When the robot brakes hard in reverse, its full tank wants to tip backward off its base. Most of that is held by the tank's own weight; about 100 N is left for this part, which goes round behind the tank.

Datum: midway between the rack's two uprights, at the height of their screws; x forward. The uprights' outer faces are 345 mm apart. Each has two M5 threads at x = ±12. The tank is 326 mm wide there, and its back is at x = −111. A plate crosses behind at x = −144, with cables in front of it. An 8 mm hose climbs past the left side at x = −48 and needs tying.

The tank is lifted out for service, so this must come off quickly. Spilt disinfectant reaches it. 30 a year.

The part has to reach round three sides of a tank and come off with it still standing. A strap folded twice into a U does that: 3 × 30 mm 5052-H32, laser-cut and folded with 4 mm inside radii. Aluminium will not rust under spilt disinfectant, but one with chlorine pits it where it is bare, so the strap is painted.

The legs lie against the outer faces of the uprights and take two screws each, so it comes off with four screws once its cable ties are cut. Its back has its inner face at x = −116, about 5 mm behind the tank. The tank can settle without rubbing but cannot build up speed. The outer face at −119 leaves 25 mm for the cables.

With 100 N spread between the folds, the bend is about 100 × 345 / 12 = 2.9 N·m. Over 45 mm³ that is 64 MPa, a third of the alloy's yield. Two 4.5 mm holes in the left leg, 10 mm apart, take a cable tie for the hose. The front corners are rounded to 9 mm.

The model, in FreeCAD:

```python
"""Hoop. The brief's datum lies at (-412, 0, 549) here; x forward, y left, z up."""

import FreeCAD as App
import Part
from FreeCAD import Vector

UPRIGHT_T = 5
UPRIGHT_X, UPRIGHT_Y, STRAP_T, HOOP_Z, HOOP_BACK, HOOP_SCREWS = -412, 170, 3, 549, -531, (-424, -400)
HOOP_HALF = UPRIGHT_Y + UPRIGHT_T / 2 + STRAP_T
CLEAR = {3: 3.4, 4: 4.5, 5: 5.5, 6: 6.6, 8: 9}
EDGE_BREAK = 0.3  # on the cut edges of sheets that are too large for the tumbler
LEFT = Vector(0, 1, 0)


def edges_at(shape, x, length):
    """The edges of that length whose centre lies at that x."""
    return [e for e in shape.Edges if abs(e.CenterOfMass.x - x) < 1e-4 and abs(e.Length - length) < 1e-4]


def round_y(diameter, spots, y0, y1):
    return [Part.makeCylinder(diameter / 2, y1 - y0, Vector(x, y0, z), LEFT) for x, z in spots]


TIE_HOLE = 4.5  # in pairs, for cable ties
HOOP_TIE = (-460, 552)


def beside(spot):
    return [(spot[0] - 5, spot[1]), (spot[0] + 5, spot[1])]


def brush(part, thickness, height, size):
    """Breaks the outline of a folded sheet on both sides. The blank is brushed to this before it is folded"""
    # Leaves out the holes, the edges across the thickness and the bend lines
    edges = [e for e in part.Edges
             if len(e.Vertexes) == 2
             and abs(e.Length - thickness) > 0.02
             and abs(e.Length - height) > 0.02]
    return part.makeChamfer(size, edges)


half, front = HOOP_HALF, UPRIGHT_X + 42
bottom, height = HOOP_Z - 12, 30
inner_back, inner_half = HOOP_BACK + STRAP_T, half - STRAP_T

profile = Part.makePolygon([
    Vector(front, half, bottom),
    Vector(HOOP_BACK, half, bottom),
    Vector(HOOP_BACK, -half, bottom),
    Vector(front, -half, bottom),
    Vector(front, -inner_half, bottom),
    Vector(inner_back, -inner_half, bottom),
    Vector(inner_back, inner_half, bottom),
    Vector(front, inner_half, bottom),
    Vector(front, half, bottom),
])
part = Part.Face(profile).extrude(Vector(0, 0, height))

# Bends, with radius 4 inside
part = part.makeFillet(4 + STRAP_T, edges_at(part, HOOP_BACK, height))
part = part.makeFillet(4, edges_at(part, inner_back, height))

# Rounded corners at the front ends
part = part.makeFillet(9, edges_at(part, front, STRAP_T))

holes = round_y(CLEAR[5], [(x, HOOP_Z) for x in HOOP_SCREWS], -half - 1, half + 1)
holes += round_y(TIE_HOLE, beside(HOOP_TIE), 0, half + 1)
part = part.cut(holes)

result = brush(part, STRAP_T, height, EDGE_BREAK)
Part.show(result)
```
